A mobile robot's hub-motor wheel moves up and down on two upright rods; this part joins wheel and rods. 300 a year, indoors.

Datum: axle centre, x outward along the axle, z up.

- Rods: 12 mm, at x = 0, y = ±50. Two ball bushes, 21 × 30 mm, run on each and are glued into the part.
- Axle: 15 mm, from x = −10 to a shoulder at x = 6. Its flat lies at z = 5.5, centred on x = −2.
- A clamp bar, 38 × 12 × 12 mm, presses on the flat by two M6 screws at y = ±13.
- A brake case of 70 mm diameter starts at x = 8. Its 6 mm lead runs inward over the clamp bar at y = 0, z = 27.
- Springs of 20 mm outside diameter stand on the part round the rods, 37 mm long at rest, under a shelf at z = 67.5. Inside each, a stop sleeve of 13 mm bore and 16 mm outside diameter, 25 mm long, stands on the part and ends the upward travel at the shelf.
- Travel: 12 mm up; 18 mm down, where the part lands on a plate whose top is at z = −57.5 at rest.
- Loads: 145 N upright and 87 N fore and aft at the tyre, whose middle is at x = 40; 16 N m about the axle.
- Room: x from −16.5 to 17, where the wheel turns; y within ±88.

The two rods must run parallel or the wheel sticks, so I mill the carrier from one piece of 6061 flat and bore both bush seats in one set-up. The block is 30 × 130 × 70 mm. Its height follows from the landing plate below and the springs above.

Each 21 mm seat is 66 mm deep from below, which puts the centres of its two bushes 36 mm apart. The 4 mm left at the top, with a 13 mm hole for the rod, carries the spring and the stop sleeve.

A 74 mm wide recess from x = 6 outward clears the brake case by 2 mm a side and lets the axle's shoulder seat. Its inner corners leave 3.8 mm beside the bush seats.

The axle lies in a 15 mm bore that a step at z = 5 opens at the top. The step is 0.5 mm below the axle's flat, so the clamp bar grips the axle before it can touch the carrier. The M6 threads are 14 mm deep.

The model, in build123d:

```python
"""Wheel carrier. Its x runs outward along the axle, and its rods stand on y; both sides take the same carrier."""

from build123d import *

LEAD = 0.3  # lead-in chamfer of small seats
UP = (Align.CENTER, Align.CENTER, Align.MIN)
FLIP = Rot(180, 0, 0)
SKIRT = 25
WHEEL = 165
AXLE = 15
AXLE_FLAT = 5.5
WHEEL_BRAKE = 70
AXLE_END, AXLE_SEAT, AXLE_CLAMP, AXLE_BOLT, CLAMP_GAP = 140, 16, (38, 12, 12), 13, 0.5
CARRIER = (30, 130, 70)
CARRIER_X = 150
BRAKE_ROOM = WHEEL_BRAKE + 4
DROOP = 18
GUIDE_Y = 50
GUIDE_HOLE = 13
BALL_BUSH = (21, 30)
BUSH_PITCH = 36


def clamp_seat():
    """Half the length and the height of the step under the axle's clamp."""
    return AXLE_CLAMP[0] / 2 + 1, AXLE_FLAT - CLAMP_GAP


def carrier_levels():
    """The carrier's underside and top, from the axle. At full droop it lies on the floor plate."""
    foot = SKIRT + DROOP - WHEEL / 2
    return foot, foot + CARRIER[2]


def carrier_threads():
    return [(6, Pos(AXLE_END + AXLE_SEAT / 2 - CARRIER_X, y, clamp_seat()[1]), 14) for y in (AXLE_BOLT, -AXLE_BOLT)]


def tap(threads):
    """Cuts tapped holes, each (diameter, place of its mouth, depth), into the piece being built."""
    add([Solid.make_cylinder(d / 2, depth, Plane(at * FLIP)) for d, at, depth in threads], mode=Mode.SUBTRACT)


(half, step), (foot, _) = clamp_seat(), carrier_levels()
with BuildPart() as carrier:
    with Locations((0, 0, foot)):
        Box(*CARRIER, align=UP)
    with Locations((AXLE_END + AXLE_SEAT - CARRIER_X, 0, foot)):
        Box(CARRIER[0], BRAKE_ROOM, CARRIER[2], align=(Align.MIN, Align.CENTER, Align.MIN), mode=Mode.SUBTRACT)
    with Locations((0, 0, step)):
        Box(CARRIER[0], 2 * half, CARRIER[2], align=UP, mode=Mode.SUBTRACT)
    with Locations(Rot(0, 90, 0)):
        Hole(AXLE / 2)
    with Locations(Pos(0, 0, foot) * FLIP):
        with GridLocations(1, 2 * GUIDE_Y, 1, 2):
            Hole(GUIDE_HOLE / 2)
            CounterSinkHole(BALL_BUSH[0] / 2, BALL_BUSH[0] / 2 + LEAD, BUSH_PITCH + BALL_BUSH[1], 90)
    tap(carrier_threads())

result = carrier.part
```
